First segment of a robot finger, between knuckle and middle joint; 200 a year. Datum: the knuckle axis, along x; points are (y, z), y to the finger's back, z to its tip.

- Knuckle: 3 mm pin through a hub 8 mm wide.
- Crank: 2 mm pin at (−4.4, 6) for a link 5 mm thick that pulls with up to 150 N.
- Middle joint: 3 mm pin at (4.6, 44) through a barrel 10 mm wide.
- Spring pin, 2 mm, at (4.4, 35.3).
- A coupling bar 8 mm wide runs inside, from behind the hub to in front of the barrel.
- Stop, on both sides of the hub: a plane 3.1 mm from the axis, in front of and below it, running down and back at 40° to −z, flat from 3.3 mm past its point nearest the axis. It takes about 500 N in all when the straight finger is pushed.
- An outer sleeve, 12.3 mm wide inside, is held by an M2 screw at (−3.8, 15) from −x.
- A 0.7 mm sensor lead passes from knuckle to tip on +x, clear of bar and spring.

With a bar running inside and a sleeve outside, the bone becomes a 12 mm wide channel, open to the back. It is milled from 7075, which keeps thin cheeks strong and light.

The cheeks are 8.2 mm apart at the hub, so each is 1.9 mm thick. The crank's 150 N then bears on its two holes with about 22 MPa. At the middle joint the gap grows to 10.2 mm; round ears widen the bone to 14 mm there and keep each cheek 1.9 mm thick. Just below the ears each cheek thins to 0.9 mm, over a depth of about 7 mm. The push that loads the stop puts some 160 N through the two, which gives 13 MPa, or about 35 MPa with bending; 7075 bears that easily. A 1.1 mm web joins the cheeks between z = 11 and 23. Beyond it the palm side is open for link and bar.

A heel on each cheek meets the stop over about 2.3 mm, which gives some 57 MPa. A ledge inside the −x cheek thickens it to 3.5 mm for the sleeve's screw. The lead leaves the channel by a slot and lies in a groove, 1 mm wide and 0.5 mm deep, outside the +x cheek.

Each pin is tight in one cheek and slips through the other.

The model, in build123d:

```python
"""Finger bone."""

import math
from collections import namedtuple
from build123d import *

SIDE_PLAY = 0.1  # each side, in forks
PIVOT_SEAT, PIN_SEAT = 2.99, 1.995  # reamed, half a percent tight: a pin is pressed flush into the near cheek only, with retaining compound
PIVOT_RUN_D, PIN_RUN_D = 3.02, 2.02  # the far cheek, through which it slips in, and the eyes of the links
LEAD_IN = 0.3
EYE_LEAD = 0.2
BARREL_R = 3.1
EYE_R = 2
Linkage = namedtuple("Linkage", "travel joint tip_eye base_eye anchor web_to lane screw tang stop hook bar trough coil wire coils tension")
FINGER = Linkage(travel=80, joint=(4.6, 44), tip_eye=(-4.5, 3), base_eye=(4.5, 4), anchor=(4.4, 35.3, 2.1), web_to=23, lane=6.6, screw=(-3.8, 15), tang=(-3.5, 19, 3), stop=40,
                 hook=(-0.9, 7), bar=((0.1, 40, -3.45), (-3.8, 13, 2), (-4.8, 3.5, -3.3)), trough=(-4.7, 13.5, 26, 39), coil=5, wire=0.65, coils=24, tension=2)
CRANK = (-4.4, 6)  # the pin that the link pulls
HEEL_L = 5.6
HEEL_R = 1.2
HUB_W = 8
BONE_W = 12
BARREL_W = 10
EARS_W = 14
WEB_Y, WEB_FROM = -5.3, 11  # floor of a bone's channel
LEDGE_X, LEDGE_OVER = -2.5, 1.6  # a ledge in the channel takes the thread of the sleeve's screw
GUIDE_FROM, GUIDE_TO, GUIDE_W, GUIDE_DEEP, GUIDE_SLOT = (-3.7, 13), (0, 43), 1, 0.5, (3, 3.5)


def turned(point, angle):
    """A (y, z) point turned toward the palm."""
    c, s = math.cos(math.radians(angle)), math.sin(math.radians(angle))
    return point[0] * c - point[1] * s, point[0] * s + point[1] * c


def plus(a, b, times=1):
    return a[0] + times * b[0], a[1] + times * b[1]


def at(point, angle=0, x=0):
    return Pos(x, *point) * Rot(angle, 0, 0)


def belt(*circles):
    """The face inside a line that runs anticlockwise round circles (u, v, r); r < 0 is a hollow, r = 0 a corner."""
    spans = []
    for (u0, v0, r0), (u1, v1, r1) in zip(circles, circles[1:] + circles[:1]):
        a = math.atan2(v1 - v0, u1 - u0) + math.asin((r0 - r1) / math.hypot(u1 - u0, v1 - v0))
        out = Vector(math.sin(a), -math.cos(a))
        spans.append((Vector(u0, v0) + out * r0, Vector(u1, v1) + out * r1))
    edges = []
    for (start, end), (onward, _) in zip(spans, spans[1:] + spans[:1]):
        edges.append(Edge.make_line(start, end))
        if (onward - end).length > 1e-6:
            edges.append(Edge.make_tangent_arc(end, (end - start).normalized(), onward))
    return Face(Wire(edges))


def across(face, width, mode=Mode.ADD, x=0):
    """Extrudes a side view (y, z) along x, evenly about x."""
    extrude(Plane.YZ.offset(x - width / 2) * face, amount=width, dir=(1, 0, 0), mode=mode)


def turning(*points):
    """A solid of revolution about z from (radius, z) points."""
    return Solid.revolve(Face(Wire.make_polygon([(r, 0, z) for r, z in points])), 360, Axis.Z)


def bore(place, d, length, lead=LEAD_IN, both=True):
    """A through hole along z of a place, evenly about it, with a lead-in at its lower end or at both."""
    r, h = d / 2, length / 2
    upper = [(r, h - lead), (r + lead, h)] if both else [(r, h)]
    add(place * turning((0, -h), (r + lead, -h), (r, lead - h), *upper, (0, h)), mode=Mode.SUBTRACT)


def cross_bore(point, d, width, lead=LEAD_IN):
    bore(at(point) * Rot(0, 90, 0), d, width, lead)


def pin_bore(point, seat, slip, width, lead=LEAD_IN):
    """For a pin through a fork: tight in the near cheek, a slip fit in the far one."""
    cross_bore(point, seat, width, lead)
    add(side_screw_place(point, 0) * Solid.make_cylinder(slip / 2, width), mode=Mode.SUBTRACT)


def side_screw_place(point, x):
    return at(point, x=-x) * Rot(0, -90, 0)


def stop_face(kind, along, behind=0):
    """A point on the face that the bone's heel meets, or in the metal behind it."""
    return turned((-BARREL_R - behind, -along), kind.stop)


def first_bone(kind):
    """A channel, open to the back, with a pair of ears at each end and a heel on each cheek."""
    joint, web_to = kind.joint, kind.web_to
    fork, wide = HUB_W / 2 + SIDE_PLAY, BARREL_W / 2 + SIDE_PLAY
    step = joint[1] - BARREL_R - 0.2
    with BuildPart() as bone:
        across(belt((0, 0, BARREL_R), (*stop_face(kind, HEEL_L, -HEEL_R), HEEL_R), (7, 4.5, -4.2), kind.anchor, (kind.anchor[0] + kind.anchor[2] + 3, joint[1] - 4.9, -3), (*joint, BARREL_R),
                    (CRANK[0] - EYE_R + 3, web_to, 3), (*CRANK, EYE_R)), BONE_W)
        with Locations(at(joint) * Rot(0, 90, 0)):
            Cylinder(BARREL_R, EARS_W)
        with BuildSketch(Plane.XZ.offset(-kind.screw[0] - LEDGE_OVER)):
            Rectangle(2 * fork, 120)
        extrude(amount=-20, mode=Mode.SUBTRACT)
        with BuildSketch(Plane.XZ.offset(-WEB_Y)):
            with Locations((LEDGE_X, 0)):
                Rectangle(kind.lane, 120, align=(Align.MIN, Align.CENTER))
            with Locations((0, step + 7)):
                RectangleRounded(2 * wide, 20, 3)
        extrude(amount=-20, mode=Mode.SUBTRACT)
        with BuildSketch(Plane.XZ):
            with Locations((0, WEB_FROM - 15)):
                RectangleRounded(2 * fork, 30, 3)
            with Locations((0, web_to + 15)):
                RectangleRounded(2 * fork, 30, 3)
        extrude(amount=10, mode=Mode.SUBTRACT)
        for point, width in (((0, 0), BONE_W), (joint, EARS_W)):
            pin_bore(point, PIVOT_SEAT, PIVOT_RUN_D, width)
        for point in (CRANK, kind.anchor[:2]):
            pin_bore(point, PIN_SEAT, PIN_RUN_D, BONE_W, EYE_LEAD)
        add(side_screw_place(kind.screw, -LEDGE_X) * Solid.make_cylinder(1, BONE_W), mode=Mode.SUBTRACT)
    return bone.part


def on_guide(z):
    """(y, z) on the middle of the touch lead's groove."""
    return plus(GUIDE_FROM, plus(GUIDE_TO, GUIDE_FROM, -1), (z - GUIDE_FROM[1]) / (GUIDE_TO[1] - GUIDE_FROM[1]))


slot, long = GUIDE_SLOT
with BuildPart() as bone:
    add(first_bone(FINGER))
    across(belt((*GUIDE_FROM, GUIDE_W / 2), (*GUIDE_TO, GUIDE_W / 2)), 2 * GUIDE_DEEP, Mode.SUBTRACT, BONE_W / 2)
    across(belt((*GUIDE_FROM, slot / 2), (*on_guide(GUIDE_FROM[1] + long), slot / 2)), BONE_W / 2, Mode.SUBTRACT, BONE_W / 2)

result = bone.part
```
